This soft body gives a four-rotor toy the look of a delta-winged jet, rings its propellers and stands it on the floor (z 0, origin under the rotor centre, nose toward -y), within 260 x 230 x 45 mm and 9 g, through falls of 1.5 m. Propellers 41 mm across turn at z 26.2 about x, y = 0, ±47.5 and ±40, 0; a frame enters from below, z 16.5 to 20.5, with a 25 x 39 mm core, 5.2 mm lobes at ±10.5, ±13, 3.8 mm arms to each rotor and a 3.9 mm eye at 13.5, -18, under electronics up to z 25, or 28 within 7 mm of the centreline and y ±14.5. A tray closes it at z 15, a 19.4 x 31 mm cover with 5.2 mm lugs and 3.6 mm posts over the lobes bears down to z 28.7, and parts hang down to z 1.6; 200,000 a year.

Nine grams for a solid jet that cushions falls points to expanded polypropylene: at 45 g/L the body weighs 7.5 g. It is moulded from beads with steam, in a tool that parts at a seam round the wing's edge.

The wing is 5.5 mm thick. The ducts are 23.7 mm in radius at the belly and open upward by 3° to release their cores, which leaves 3.8 mm round the blades.

The pocket below clears the frame's core by 0.3 mm all round. It has a slot for each arm and a round one for the eye, so the body fits one way only unless it is forced. Above the pocket, a foam shelf 3.6 mm thick carries the cover. Its face lies at z 29.1, so the cover squeezes it by 0.4 mm and takes up the play.

Three feet, one under the nose and two under the wings, stand on any floor without rocking.

The part in build123d (millimetres):

```python
"""Foam body."""

import functools
import math
from build123d import *

PITCH_ARM, ROLL_ARM = 47.5, 40
ROTORS = {"nose": (0, -PITCH_ARM), "right": (-ROLL_ARM, 0), "tail": (0, PITCH_ARM), "left": (ROLL_ARM, 0)}
PLAY = 0.1
POST_X, POST_Y = 10.5, 13
POSTS = [(i * POST_X, j * POST_Y) for i in (-1, 1) for j in (-1, 1)]
BELLY_Z, WING_UNDER_Z, SEAM_Z, WING_TOP_Z, VALLEY_Z = 15, 20.5, 24.5, 26, 31.2
FOAM_DRAFT, WING_EDGE_R, SEAM_STEP, SUNK = 3, 1.2, 0.2, 1
DUCT_R = 23.7
VALLEY_W, VALLEY_L = 30, 70
PLAN = [(0, -154.5, 5), (14.5, -124.5, 120), (35, -60, 25), (104, 33, 4), (90, 50.5, 4), (63.5, 46.5, 4), (22, 88.5, 3), (0, 76, 3)]  # x, y, corner radius
ROW_STEP, FLANK_LEAN, END_RAKE = 5, 0.12, 0.25
HUMP = [  # y, inner foot, crest, outer foot, top, fullness inside and outside
    (-88, 2, 6, 13, 28, 0.6, 0.5), (-78, 2, 8, 18, 31, 0.6, 0.55), (-65, 2, 9, 23.5, 32.7, 0.6, 0.55), (-47, 3, 11, 28.5, 34.5, 0.7, 0.3),
    (-25, 5, 16, 32.5, 36, 0.75, 0.6), (0, 8, 20, 35.5, 36.5, 0.8, 0.65), (20, 8.5, 23, 37.5, 36.5, 0.8, 0.75), (45, 8, 22, 38, 35.5, 0.8, 0.6),
    (60, 7.5, 20, 36.5, 35.3, 0.6, 0.45), (68, 7.5, 20, 35.5, 35.3, 0.5, 0.45), (71.5, 7.5, 21, 35, 31.8, 0.7, 0.65), (76, 7.5, 21, 33, 30.8, 0.7, 0.65)]
SPINE = [(-145.5, 1, 26), (-143, 3.6, 27.7), (-136, 7.2, 30), (-124, 11.3, 32.5), (-111, 13.3, 34), (-98, 14.5, 35.5), (-80, 15.5, 38), (-70, 15.5, 39.3), (-60, 15.5, 39.5)]  # y, half width, top
KEEL = [(-145.5, 1, 20.7), (-142, 4.3, 18.5), (-136, 7.2, 16.8), (-128, 9.8, 15.4), (-117, 11.5, 14.5), (-96, 13.2, 14), (-75, 15, 14), (-60, 15.5, 14)]  # y, half width, underside
SPINE_FULL, KEEL_FULL = 0.4, 0.85
CANOPY_AT, CANOPY_L, CANOPY_R, CANOPY_TILT = (0, -98, 32), 46, 7.7, 6
CANOPY_BOW_Y, CANOPY_BOW_R, CANOPY_BOW_DEPTH = -4.5, 1, 0.5
SILL_Y, SILL_W, SILL_L, SILL_H = -99, 17.4, 44, 0.6
BELLY = [  # runs of points from nose to tail: x, y at the flat belly, then x, y where the flank meets the wing
    [(0, -73, 0, -78), (14, -70, 16, -75), (24, -63, 28, -66), (31, -53, 35, -55), (35, -38, 40, -47), (36, -27, 42, -45)],
    [(36, -27, 42, -45), (49, -24.5, 54, -31), (60, -16.5, 63.5, -18), (66, -2, 77, 0), (64, 12, 88, 15), (53, 24, 94, 23)],
    [(53, 24, 94, 23), (50, 34, 66, 43)], [(50, 34, 66, 43), (34, 40, 40, 58)], [(34, 40, 40, 58), (32, 56, 33, 73)], [(32, 56, 33, 73), (0, 56, 0, 73)]]
BELLY_LEVELS = [(BELLY_Z, 0), (16, 0.27), (18, 0.57), (21, 1)]  # z, share of the way out
FEET = [(0, -104), (-46.5, 36.5), (46.5, 36.5)]
FOOT_W, FOOT_L, FOOT_Z, FOOT_R = 13.5, 17, 7.5, 1
STEP_W, STEP_L, STEP_Z = 10.5, 14, 6.5
WHEEL_W, WHEEL_L, WHEEL_R, WHEEL_DRAFT = 8.5, 12, 4.8, 6
POCKET_TOP_Z, POCKET_PLAY, POCKET_DRAFT, LEDGE_Z = 25.5, 0.3, 1.5, 28.7
OPENING_W, OPENING_L = 15, 29
FOAM_SQUEEZE = 0.4  # the cover presses the ledge down by this
DECK_Z = 20.5
CORE_W = 25
CORE_L = 39
CORE_R = 3
LOBE_D = 5.2
ARM_W = 3.8
CLOCK_AT = (13.5, -18)
CLOCK_D = 3.9
COVER_L = 31
BRIM_W = 19.4
LUG_D = 5.2
POST_D = 3.6
STANDING = (Align.CENTER, Align.CENTER, Align.MIN)


def slope(degrees):
    return math.tan(math.radians(degrees))


def level(z):
    return Plane.XY.offset(z)


def evened(rows):
    """Rows at even steps, on curves that pass through the given ones and never overshoot them."""
    steps = [math.hypot(b[0] - a[0], 2 * max(abs(v - u) for u, v in zip(a[1:], b[1:]))) for a, b in zip(rows, rows[1:])]
    rates = [[(v - u) / h for u, v in zip(a, b)] for a, b, h in zip(rows, rows[1:], steps)]
    slopes = [rates[0], *([2 * p * q / (p + q) if p * q > 0 else 0 for p, q in zip(a, b)] for a, b in zip(rates, rates[1:])), rates[-1]]
    out, count = [], round(sum(steps) / ROW_STEP)
    for i in range(count + 1):
        s, k = i * sum(steps) / count, 0
        while k < len(steps) - 1 and s > steps[k]:
            s, k = s - steps[k], k + 1
        t, h = s / steps[k], steps[k]
        out.append([(1 + 2 * t) * (1 - t) ** 2 * a + t * (1 - t) ** 2 * h * p + t * t * (3 - 2 * t) * b + t * t * (t - 1) * h * q
                    for a, b, p, q in zip(rows[k], rows[k + 1], slopes[k], slopes[k + 1])])
    return out


def arch(y, x0, crest, x1, top, full0, full1, foot, rake=0):
    """One section of a ridge: two leaning flanks that meet level at the crest."""
    def at(x, z):
        return x, y - rake * (z - foot), z
    with BuildLine() as line:
        for x, full in ((x0, full0), (x1, full1)):
            Bezier(at(x, foot), at(x + FLANK_LEAN * (crest - x), foot + full * (top - foot)), at(crest + full * (x - crest), top), at(crest, top))
        Line(at(x1, foot), at(x0, foot))
    return Face(Wire(line.edges()))


def wing_plan(inset=0):
    corners = PLAN + [(-x, y, r) for x, y, r in PLAN[-2:0:-1]]
    with BuildSketch(level(SEAM_Z)) as plan:
        Polygon(*[c[:2] for c in corners], align=None)
        for x, y, r in corners:
            fillet(plan.vertices().sort_by_distance((x, y, 0))[0], r)
        if inset:
            offset(amount=-inset)
    return plan.sketch


def belly_outline(z, share):
    with BuildLine() as line:
        for run in BELLY:
            for side in (1, -1):
                points = [(side * (x + share * (u - x)), y + share * (v - y), z) for x, y, u, v in run]
                Spline(*points) if len(points) > 2 else Line(*points)
    return Face(Wire(line.edges()))


def make_duct():
    """The room of one duct, about its rotor's axis."""
    low, high = BELLY_Z - 3, 45
    with BuildPart() as duct:
        with Locations((0, 0, low)):
            Cone(DUCT_R + (low - BELLY_Z) * slope(FOAM_DRAFT), DUCT_R + (high - BELLY_Z) * slope(FOAM_DRAFT), high - low, align=STANDING)
    return duct.part


def make_foot():
    with BuildPart() as wheel:
        with BuildSketch(level(FOOT_Z)):
            Rectangle(WHEEL_W, WHEEL_L)
        extrude(amount=-FOOT_Z, taper=WHEEL_DRAFT)
        fillet(wheel.edges().group_by(Axis.Z)[0].filter_by(Axis.X), WHEEL_R)
        fillet([e for e in wheel.edges() if abs(e.center().X) > 1 and e.center().Z < FOOT_Z - 0.1], FOOT_R)
    with BuildPart() as foot:
        for width, length, low in ((FOOT_W, FOOT_L, FOOT_Z), (STEP_W, STEP_L, STEP_Z)):
            with BuildSketch(level(low)):
                RectangleRounded(width, length, 1.5 * FOOT_R)
            extrude(amount=WING_UNDER_Z + SUNK - low, taper=-FOAM_DRAFT)
        fillet(foot.faces().filter_by(Plane.XY).sort_by(Axis.Z)[1].outer_wire().edges(), FOOT_R)
        add(wheel)
    return foot.part


def make_canopy():
    with BuildPart() as canopy:
        with BuildSketch():
            Ellipse(CANOPY_R, CANOPY_L / 2)
            split(bisect_by=Plane.YZ)
            with Locations((CANOPY_R * math.sqrt(1 - (2 * CANOPY_BOW_Y / CANOPY_L) ** 2) + CANOPY_BOW_R - CANOPY_BOW_DEPTH, CANOPY_BOW_Y)):
                Circle(CANOPY_BOW_R, mode=Mode.SUBTRACT)
        revolve(axis=Axis.Y)
    return canopy.part


def spine_sections(lift=0):
    return [arch(y, -w, 0, w, z + lift, SPINE_FULL, SPINE_FULL, WING_TOP_Z - SUNK + lift) for y, w, z in evened(SPINE)]


def make_sill():
    """The raised frame round the canopy's foot."""
    with BuildPart() as sill:
        for z, grow in ((CANOPY_AT[2], 0), (SPINE[-1][2] + SUNK, -SUNK)):
            with BuildSketch(level(z - SUNK)):
                with Locations((0, SILL_Y)):
                    Ellipse((SILL_W + grow) / 2, (SILL_L + grow) / 2)
        loft()
        loft(spine_sections(SILL_H), mode=Mode.INTERSECT)
    return sill.part


def make_core_block(low, high, draft, grow=0):
    """The frame's core with its four screw lobes, solid."""
    with BuildPart() as block:
        with BuildSketch(level(low)):
            RectangleRounded(CORE_W + 2 * grow, CORE_L + 2 * grow, CORE_R + grow)
        extrude(amount=high - low, taper=draft)
        with Locations(*[(x, y, low) for x, y in POSTS]):
            Cone(LOBE_D / 2 + grow, LOBE_D / 2 + grow - (high - low) * slope(draft), high - low, align=STANDING)
    return block.part


def make_pocket():
    """The room in the belly for the frame's core, arms and clocking eye."""
    with BuildPart() as pocket:
        add(make_core_block(BELLY_Z - SUNK, POCKET_TOP_Z, POCKET_DRAFT, POCKET_PLAY + PLAY))
        with BuildSketch(level(BELLY_Z - SUNK)):
            Rectangle(2 * (ROLL_ARM - DUCT_R + 2), ARM_W + 2 * POCKET_PLAY)
            Rectangle(ARM_W + 2 * POCKET_PLAY, 2 * (PITCH_ARM - DUCT_R + 2))
            with Locations(CLOCK_AT):
                Circle(CLOCK_D / 2 + POCKET_PLAY + PLAY)
        extrude(amount=DECK_Z - BELLY_Z + SUNK, taper=POCKET_DRAFT)
    return pocket.part


@functools.cache
def make_body():
    foot, canopy, sill, duct = make_foot(), make_canopy(), make_sill(), make_duct()
    top, under = WING_TOP_Z - SUNK, WING_UNDER_Z + SUNK
    with BuildPart() as body:
        # Wing plate, with the mould's seam round its edge
        extrude(wing_plan(), amount=WING_TOP_Z - SEAM_Z, dir=(0, 0, 1), taper=FOAM_DRAFT)
        extrude(wing_plan(SEAM_STEP), amount=SEAM_Z - WING_UNDER_Z, dir=(0, 0, -1), taper=FOAM_DRAFT)
        fillet(body.edges().group_by(Axis.Z)[-1] + body.edges().group_by(Axis.Z)[0], WING_EDGE_R)
        # Engine humps, the valley between them, spine and canopy
        for side in (1, -1):
            loft([arch(y, side * a, side * c, side * b, z, f, g, top, END_RAKE * max(y, 0) / HUMP[-1][0]) for y, a, c, b, z, f, g in evened(HUMP)])
        with BuildSketch(level(WING_TOP_Z)):
            Rectangle(VALLEY_W, VALLEY_L)
        extrude(amount=VALLEY_Z - WING_TOP_Z)
        loft(spine_sections())
        add(sill)
        with Locations(Location(CANOPY_AT, (CANOPY_TILT, 0, 0))):
            add(canopy, rotation=(0, 90, 0))
        # Belly, keel and feet
        loft([belly_outline(*level) for level in BELLY_LEVELS])
        loft([arch(y, -w, 0, w, z, KEEL_FULL, KEEL_FULL, under) for y, w, z in evened(KEEL)])
        with Locations(*FEET):
            add(foot)
        # Ducts
        with Locations(*ROTORS.values()):
            add(duct, mode=Mode.SUBTRACT)
        # Pocket from below, recess for the top cover, and the opening in the ledge between them
        add(make_pocket(), mode=Mode.SUBTRACT)
        with BuildSketch(level(LEDGE_Z + FOAM_SQUEEZE)):
            Rectangle(BRIM_W + 4 * PLAY, COVER_L + 2 * PLAY)
            with Locations(*POSTS):
                Circle(LUG_D / 2 + 2 * PLAY)
        extrude(amount=SPINE[-1][2] - LEDGE_Z, taper=-FOAM_DRAFT, mode=Mode.SUBTRACT)
        with BuildSketch(level(POCKET_TOP_Z)):
            Rectangle(OPENING_W, OPENING_L)
            with GridLocations(0, 2 * POST_Y, 1, 2):
                SlotCenterToCenter(2 * POST_X, POST_D + 4 * PLAY)
        extrude(amount=LEDGE_Z + FOAM_SQUEEZE - POCKET_TOP_Z, taper=-POCKET_DRAFT, mode=Mode.SUBTRACT)
    return body.part


result = make_body()
```
